This is the last length of cloth along the back of a therapy glove's thumb, and it also has to close the end of the thumb's sleeve. From an origin on its outside at the tip mounting, y toward the tip and z toward the thumb, the cloth behind it ends at y = −42 mm, 27 mm wide and 2 mm thick. The tip mounting is a plastic foot 18 mm wide, with a wedge that slopes toward the thumb at 55° from y = −3.5 mm. The sleeve is a roll of 27 mm outside diameter. Its axis leans 4° to the cloth, and its crown ends at y = 7.4, z = 19 mm. The thumb's joint at y = −27 mm bends by 60°. A tape inside carries the actuator's thrust. The yearly number is 40,000.

I close the sleeve with the same piece that forms the back. A separate end cap would need one more seam, across the tip.

The piece is 2 mm neoprene, to butt level with the cloth behind it, and supple enough to bend at the joint. It is cut flat on a steel-rule die, 27 mm wide and about 60 mm long, with parallel sides. The front part turns up at 55° round a 4 mm radius and lies on the foot's wedge.

The end's outline comes from the sleeve. A 27 mm roll, cut by a plane at 55 + 4 = 59° to its axis, gives an ellipse with half axes of 13.5 mm and 13.5 / sin 59° = 15.75 mm. So the cloth ends in half of that ellipse, and its edge meets the sleeve's all the way round for stitching. A plain half circle would leave a gap of over 2 mm at the crown.

The model, in build123d:

```python
"""Thumb tip back."""

import math
from collections import namedtuple
from build123d import *

def sin(angle):
    return math.sin(math.radians(angle))


def tan(angle):
    return math.tan(math.radians(angle))


def point(place, *xyz):
    return (place * Pos(*xyz)).position


def way(place, *xyz):
    return (point(place, *xyz) - place.position).normalized()


Bend = namedtuple("Bend", "before start out axis angle radius after")


class Form:
    """A form that flat cloth is laid round: a seat, and runs of (plane, radius) that leave it. All normals point to the hand."""

    def __init__(self, seat, *runs):
        self.seat, self.runs = seat.location, []
        for run in runs:
            place, bends = self.seat, []
            for plane, radius in run:
                a, b = Plane(place).offset(radius), plane.offset(radius)
                along, angle = a.z_dir.cross(b.z_dir).normalized(), a.z_dir.get_angle(b.z_dir)
                out = a.z_dir.cross(along)
                centre = a.origin + out * ((b.origin - a.origin).dot(b.z_dir) / out.dot(b.z_dir))
                start, out = point(place.inverse(), centre - a.z_dir * radius), way(place.inverse(), out)
                after = Pos(centre) * Location((0, 0, 0), along, angle) * Pos(-centre) * place * Pos(-out * radius * math.radians(angle))
                bends.append(Bend(place, start, out, Axis(centre, along), angle, radius, after))
                place = after
            self.runs.append(bends)

    def point(self, u, v, depth=0.0):
        """Where a point of the pattern lies, depth inside the form."""
        place = self.seat
        for bend in (b for run in self.runs for b in run):
            past = (Vector(u, v) - bend.start).dot(bend.out)
            if bend.before is place and past > 0:
                if (angle := math.degrees(past / bend.radius)) < bend.angle:
                    return (point(place, Vector(u, v, depth) - bend.out * past) - bend.axis.position).rotate(Axis((0, 0, 0), bend.axis.direction),
                        angle) + bend.axis.position
                place = bend.after
        return point(place, u, v, depth)

    def rolled(self, face, bend, depth, thickness):
        """The part of a pattern that lies in a bend."""
        middle = (-Plane(bend.before).z_dir).rotate(Axis((0, 0, 0), bend.axis.direction), bend.angle / 2)
        chord = Plane(bend.axis.position, middle, bend.axis.direction)
        lift = lambda p: (q := self.point(p.X, p.Y, depth)) - middle * (q - chord.origin).dot(middle)
        shadow = Face(Wire([Edge.make_spline([lift(e @ (k / 16)) for k in range(17)]) for e in face.edges()]))
        drum = Face.extrude(Edge.make_circle(bend.radius - depth, chord.offset(-300), -88, 88), bend.axis.direction * 600)
        skin = (drum & Solid.extrude(shadow, middle * 2 * bend.radius)).face()
        return Solid.thicken(skin, -thickness if skin.normal_at().dot(middle) > 0 else thickness)

    def lay(self, face, thickness, depth=0.0):
        """A pattern as it lies on the form, its outside depth inside it."""
        def parted(faces, start, out):
            parts = [f for face in faces for f in (face.split(Plane(start, z_dir=out), Keep.ALL) or [face])]
            return [[f for f in parts if ((f.center() - start).dot(out) > 0) == beyond] for beyond in (False, True)]

        flat = lambda place, faces: [Solid.extrude(f, (0, 0, thickness)).moved(place * Pos(0, 0, depth)) for f in faces]
        seat, solids = [face], []
        for run in self.runs:
            seat, rest = parted(seat, run[0].start, run[0].out)
            for bend, following in zip(run, [*run[1:], None]):
                inside, rest = parted(rest, bend.start + bend.out * bend.radius * math.radians(bend.angle), bend.out)
                level, rest = parted(rest, following.start, following.out) if following else (rest, [])
                solids += [self.rolled(f, bend, depth, thickness) for f in inside] + flat(bend.after, level)
        first, *others = flat(self.seat, seat) + solids
        with BuildPart() as cloth:
            add(first.fuse(*others, tol=0.002) if others else first)
        return cloth.part


def side_plane(x, slant, roll):
    """A side of the hand that leaves the back at x, slanted in plan and rolled up."""
    return Plane(Pos(x, 0, 0) * Rot(0, 0, slant) * Rot(0, roll, 0))


def palm_plane(lift=0.0):
    return Plane(Pos(0, 0, PALM_HEIGHT) * Rot(PALM_SLOPE, 0, 0) * Pos(0, 0, lift) * Rot(0, 180, 0))


WRAP_T = 3
PANEL_T = 2
HOOK_T = 2
PALM_HEIGHT, PALM_SLOPE = 43, 6  # the inner flap over the heel of the hand
TAB_LIFT = HOOK_T + WRAP_T
LITTLE_SIDE, THUMB_SIDE = side_plane(63.5, -15, -95), side_plane(-68, 18, 66)
LITTLE_RADII, THUMB_RADII = (6, 15), (12, 14)
WRAP = Form(Plane.XY, zip((LITTLE_SIDE, palm_plane(TAB_LIFT)), LITTLE_RADII), zip((THUMB_SIDE, palm_plane()), THUMB_RADII))
ON_THUMB_SIDE = WRAP.runs[1][0].after
FOLDS = 4
FOLD_PITCH = 3.5
COLLAR_W = 7
PITCH = FOLDS * FOLD_PITCH + COLLAR_W
NOSE_ANGLE, NOSE_R = 55, 4
NOSE_PLANE = Plane(Pos(0, -COLLAR_W / 2) * Rot(NOSE_ANGLE, 0, 0))
NOSE = Form(Plane.XY, [(NOSE_PLANE, NOSE_R)])
Digit = namedtuple("Digit", "side at heading bellows tape joints kind backs")
Sleeve = namedtuple("Sleeve", "length width taper nose rise slit")
SLEEVES = {
    "Finger": Sleeve(66, 27, 1.5, 10.5, 7, 17),
    "Middle": Sleeve(72, 27, 1.5, 10.5, 7, 21),
    "Little": Sleeve(57, 22, 0, 10.5, 6, 14),
    "Thumb": Sleeve(57, 27, 1.5, 17, 4, None),
}
LONG_BACKS = ("Knuckle back", "Finger back", "Tip back")
DIGITS = {
    "thumb": Digit(ON_THUMB_SIDE, (-109.5, 61.5), 19, "Short bellows", "Thumb tape", {"MCP": (57, 45), "IP": (27, 60)}, "Thumb", ("Finger back", "Thumb tip back")),
    "index": Digit(Location(), (-39, 125), 6, "Long bellows", "Long tape", {"MCP": (95, 70), "PIP": (52, 85), "DIP": (26, 50)}, "Finger", LONG_BACKS),
    "middle": Digit(Location(), (-2.5, 133.5), 0, "Long bellows", "Long tape", {"MCP": (100, 70), "PIP": (55, 85), "DIP": (27, 50)}, "Middle", LONG_BACKS),
    "ring": Digit(Location(), (26.5, 128), -1.5, "Long bellows", "Long tape", {"MCP": (97, 70), "PIP": (54, 85), "DIP": (27, 50)}, "Finger", LONG_BACKS),
    "little": Digit(Location(), (52.5, 99), -3.5, "Short bellows", "Little tape", {"MCP": (79, 70), "PIP": (47, 85), "DIP": (26, 50)}, "Little",
                    ("Little back", "Little back", "Little tip back")),
}


def sleeve_size(name):
    return SLEEVES[DIGITS[name].kind]


def seams(name):
    """The seams across a digit's back. Each lies under the collar behind a joint: the lengths are butted and sewn, and the tape backs them and takes that collar's tacks."""
    return [-PITCH * math.ceil(back / PITCH) for back, _ in DIGITS[name].joints.values()]


def half_width(name, y):
    size = sleeve_size(name)
    return size.width / 2 + min(y - seams(name)[-1], 0) * tan(size.taper)


def on_nose(z, depth=PANEL_T):
    """The point (y, z) of the turned-up end that lies depth inside the cloth's outer face."""
    return NOSE_PLANE.origin.Y + z / tan(NOSE_ANGLE) - depth / sin(NOSE_ANGLE), z


def sleeve_tip(name):
    """Where a sleeve's crown meets the turned-up end."""
    return Vector(0, *on_nose(PANEL_T + sleeve_size(name).nose))


def tip_pattern(name, *rear):
    """The cloth on a digit's back, flat, from its last seam or from rear to its round end."""
    size, tip = sleeve_size(name), point(NOSE.runs[0][0].after.inverse(), sleeve_tip(name)).Y
    nose = size.width / 2 / sin(NOSE_ANGLE + size.rise)
    side = [(half_width(name, y), y) for y in (*rear, seams(name)[-1], tip - nose)]
    with BuildSketch() as sketch:
        with BuildLine():
            Polyline(*[(-x, y) for x, y in side[::-1]], *side)
            EllipticalCenterArc((0, tip - nose), size.width / 2, nose, arc_size=180)
        make_face()
    return sketch.face()


result = NOSE.lay(tip_pattern('thumb'), PANEL_T)
```
